Three small sensor boards in a robot vacuum cleaner look out for obstacles and for the dock's beacon. Each needs a cover that keeps stray infrared light from its receivers. Datum: the middle of the board's top face; the view is toward −y, mm.
- Board: 32 x 16, with 2.4 holes at (±11,4.5), whose screws also fix it to the chassis.
- Along its front edge stand two beacon receivers at x ±11.3, up to 6 wide, and an emitter and a phototransistor at x ±3.6, up to 5 wide. All are up to 9 high and need a free view forward.
- A cable socket fills x ±7, y 2.1 to 6.6, and is plugged from above.
- Each beacon receiver should see mainly its own side.
- 300,000 a year in all.

Light that leaks sideways from the emitter would look like an obstacle, so each component gets a cell of its own, closed at the top, back and sides and open to the front. Each beacon receiver stands in the middle of its 7 mm cell. Between two side walls that reach equally far forward, it would see as much of the other side as of its own. So an upright wall 1.2 mm thick, flush with the front face, closes the inner half of each outer cell's front, from x ±7.8 to ±11.3 and up to the roof. At half height, light at 45 degrees from a receiver's own side then reaches it from x 10.8 to 13.0, and from the other side only from 13.1 to 14.3: 2.2 mm against 1.2 mm. Straight ahead, the outer half of each receiver stays free.

That wall takes 1.2 mm of the cell's depth and leans with the front face, and a common receiver 6 mm wide is 5.6 mm deep. The cells therefore run back to y 0, which leaves 6.1 mm at a height of 9 mm. The board's designer is asked to set the two receivers 1.4 mm further back, from y −5.9 to −0.3.

The chassis's window before the rear hood is 32 mm wide, and would cut off the light at 45 degrees from a receiver's own side. The chassis's designer is asked to widen it to 40 mm.

Black ABS absorbs the light. Injection moulding forms all four cells with one core.

Walls and roof are 1.2 mm thick. The cells are 9.8 mm high, which clears the tallest component by 0.8 mm. The rear wall ends at y 1.2, so the socket stays free with 0.9 mm between them.

Two ears, 1.4 mm thick and 5 mm wide, run back beside the socket to the board's holes. The board's own screws pass through them, so the hood needs no fixings of its own. The front face leans by 4 degrees, where the mould's halves shut.

CAD program (build123d, mm):

```python
"""Infrared hood. Four black cells, open to the front: the emitter can't shine into its neighbours, and each beacon receiver sees mainly its own side."""

import math
from build123d import *

DRAFT = 0.6
SHUT_OFF = 4
ROOT_BLEND = 0.6
SMALL_CLEAR = 2.4
SIDES = (1, -1)  # left, right
EYE_BOARD = (32, 16)
EYE_BOARD_HOLE = (11, 4.5)
EYE_CELLS = [(-11.3, 7), (-3.6, 6), (3.6, 6), (11.3, 7)]
HOOD_WALL, HOOD_BACK, HOOD_H, HOOD_EAR = 1.2, 0, 9.8, 1.4


def closed(corners):
    """A wire from corners given as (start, middle, end) of their arcs; a sharp corner has no middle."""
    edges = []
    for (a, middle, b), (following, _, _) in zip(corners, corners[1:] + corners[:1]):
        edges += [Edge.make_three_point_arc(a, middle, b)] if middle else []
        edges += [Edge.make_line(b, following)] if (b - following).length > 1e-6 else []
    return Wire(edges)


def polygon(*points, r=0):
    """Corners (x, y) or (x, y, radius)."""
    if sum(a[0] * b[1] - a[1] * b[0] for a, b in zip(points, points[1:] + points[:1])) < 0:
        points = points[::-1]

    def outline(grow=0):
        corners = []
        for a, b, c in zip(points[-1:] + points, points, points[1:] + points[:1]):
            u, v = (Vector(*b[:2]) - Vector(*a[:2])).normalized(), (Vector(*c[:2]) - Vector(*b[:2])).normalized()
            out, way = Vector(u.Y + v.Y, -u.X - v.X) / (1 + u.dot(v)), math.copysign(1, u.cross(v).Z)
            at, radius = Vector(*b[:2]) + out * grow, b[2] if len(b) > 2 else r
            radius = max(radius + way * grow, 0.2) if radius else 0
            leg, centre = radius * abs(u.cross(v).Z) / (1 + u.dot(v)), at - out * way * radius
            corners.append((at - u * leg, centre + out.normalized() * way * radius if radius else None, at + v * leg))
        return closed(corners)
    return outline


def belt(*circles):
    """What a belt encloses that runs anticlockwise round circles (x, y, radius)."""
    normals = [math.atan2(b[1] - a[1], b[0] - a[0]) - math.acos((a[2] - b[2]) / math.dist(a[:2], b[:2])) for a, b in zip(circles, circles[1:] + circles[:1])]

    def outline(grow=0):
        return closed([tuple(Vector(x + (r + grow) * math.cos(t), y + (r + grow) * math.sin(t)) for t in (a, a + (b - a) % math.tau / 2, b))
                       for (x, y, r), a, b in zip(circles, normals[-1:] + normals, normals)])
    return outline


def disc(d, at=(0, 0)):
    return lambda grow=0: Wire.make_circle(d / 2 + grow, Plane((*at, 0)))


def rect(xs, ys, r=0):
    return polygon((xs[0], ys[0]), (xs[1], ys[0]), (xs[1], ys[1]), (xs[0], ys[1]), r=r)


def link(a, b, d):
    return belt((*a, d / 2), (*b, d / 2))


def prism(outline, z0, z1, grow=0, draft=DRAFT, on=Plane.XY, crown=0):
    """The outline at z0, run to z1 and narrowing by the draft; a negative draft widens it. Crown is the radius of its edge at z1."""
    if crown:
        solid = prism(outline, z0, z1, grow, draft, on)
        return solid.fillet(crown, solid.edges().group_by(Axis(on.origin, on.z_dir * (z1 - z0)))[-1])
    start = on.offset(z0).from_local_coords(outline(grow))
    if not draft:
        return Solid.extrude(Face(start), on.z_dir * (z1 - z0))
    return Solid.make_loft([start, on.offset(z1).from_local_coords(outline(grow - abs(z1 - z0) * math.tan(math.radians(draft))))], ruled=True)


def pad(outlines, *args, mode=Mode.ADD, **words):
    """Adds one prism, or one for each outline of a list, to the part being built."""
    add([prism(o, *args, **words) for o in (outlines if isinstance(outlines, list) else [outlines])], mode=mode)


def pocket(outlines, *args, **words):
    pad(outlines, *args, mode=Mode.SUBTRACT, **words)


def holes(d, places, z0, z1, on=Plane.XY, lead=0, draft=0):
    """Cored holes; lead is a lead-in chamfer at z0."""
    pocket([disc(d, p) for p in places], z0, z1, draft=draft, on=on)
    if lead:
        pocket([disc(d + 2 * lead, p) for p in places], z0, z0 + math.copysign(lead, z1 - z0), draft=45, on=on)


def blend(radius, where):
    """Rounds the sharp inside corners of the part being built; where picks them by their middles."""
    first, corners = {}, []
    for face in faces():
        for edge in face.edges():
            other, at = first.setdefault(edge, face), edge @ 0.5
            if other is not face and where(at) and other.normal_at(at).cross(face.normal_at(at)).dot(edge % 0.5) > 0.3:
                corners.append(edge)
    fillet(corners, radius)


def both_sides(*places):
    return [(side * x, y) for side in SIDES for x, y in places]


HOOD_CELLS = [rect((x - w / 2, x + w / 2), (-EYE_BOARD[1] / 2 - 2, HOOD_BACK)) for x, w in EYE_CELLS]


def behind_hood_front():
    return prism(rect((-EYE_BOARD[0], EYE_BOARD[0]), (-EYE_BOARD[1] / 2, EYE_BOARD[1])), 0, HOOD_H + 2 * HOOD_WALL, draft=SHUT_OFF)


def front_walls():
    """They close the inner half of each outer cell's front, and stand out until the front face is cut."""
    face = -EYE_BOARD[1] / 2
    walls = [rect((x - math.copysign((w + HOOD_WALL) / 2, x), x), (face - 0.5, face + 3)) for x, w in (EYE_CELLS[0], EYE_CELLS[-1])]
    return [prism(wall, 0, HOOD_H + HOOD_WALL / 2, draft=-DRAFT) - behind_hood_front().moved(Location((0, HOOD_WALL, 0))) for wall in walls]


w, front = EYE_BOARD[0] / 2, -EYE_BOARD[1] / 2
with BuildPart() as hood:
    pad([link(p, (p[0], HOOD_BACK + 2), 5) for p in both_sides(EYE_BOARD_HOLE)], 0, HOOD_EAR, draft=0)
    pad(rect((-w, w), (front - 1, HOOD_BACK + HOOD_WALL)), 0, HOOD_H + HOOD_WALL)
    pocket(HOOD_CELLS, 0, HOOD_H)
    blend(ROOT_BLEND, lambda at: at.Y < HOOD_BACK)
    add(front_walls())
    add(behind_hood_front(), mode=Mode.INTERSECT)  # cuts the leaning front face
    holes(SMALL_CLEAR, both_sides(EYE_BOARD_HOLE), 0, HOOD_EAR)

result = hood.part
```
